Between two equipment bays, in the middle of a guided vehicle, something must carry the devices that face the floor. It should also tie the bays' back walls together.

- The walls' facing surfaces are 750 mm apart. The mounting face looks down, 100 mm above the floor.
- In the centre: a tag reader, 52 × 76 mm. At 200 mm toward one wall: a sounder of 76 mm diameter. Each has two M5 × 12 screws, 96 mm apart on the line from wall to wall, through 3 mm ears.
- Both have a 16 mm stub on the back, from which the lead goes upward.
- At 200 mm toward the other wall: an earthing strap on one M5 screw.
- Once the vehicle is built, the upper side can be reached only at arm's length, through a hatch in the deck. 40 a year.

A single flat strip does both jobs. It is 750 mm long, so it fits between the walls and can be welded to them, and 120 mm wide, which leaves 22 mm on each side of the sounder.

S355 plate of 10 mm takes the threads directly. An M5 × 12 screw through a 3 mm ear has 9 mm of engagement and needs no nut above, where a spanner is hard to hold. There are five threads: two for each device and one for the strap.

Two 20 mm holes let the devices' stubs through with 2 mm to spare all round, so the leads rise above the plate, away from the floor.

The blank is laser-cut, then drilled and tapped in a jig.

The model, in build123d:

```python
"""Reader plate. Ties the two bays' back walls, and carries what looks at the floor.

The mounting face is at z = 0, 100 above the floor; y runs from wall to wall.
"""

from build123d import *

PLATE_T = 10  # this plate, and the bays' back walls
BAY_Y = 385
READER_PLATE_W = 120
READER_AT, SOUNDER_AT, UNDER_PITCH, GROMMET_HOLE = (0, 0), (0, 200), 96, 20
STRAP_AT = (0, -200)


def around(spots, pattern):
    return [(x + dx, y + dy) for x, y in spots for dx, dy in pattern]


UNDER_SCREWS = [(0, UNDER_PITCH / 2), (0, -UNDER_PITCH / 2)]

with BuildPart() as plate:
    with BuildSketch():
        Rectangle(READER_PLATE_W, 2 * (BAY_Y - PLATE_T))
        with Locations(READER_AT, SOUNDER_AT):
            Circle(GROMMET_HOLE / 2, mode=Mode.SUBTRACT)
    extrude(amount=PLATE_T)
    with Locations(around([READER_AT, SOUNDER_AT], UNDER_SCREWS) + [STRAP_AT]):
        Hole(5 / 2)

result = plate.part
```
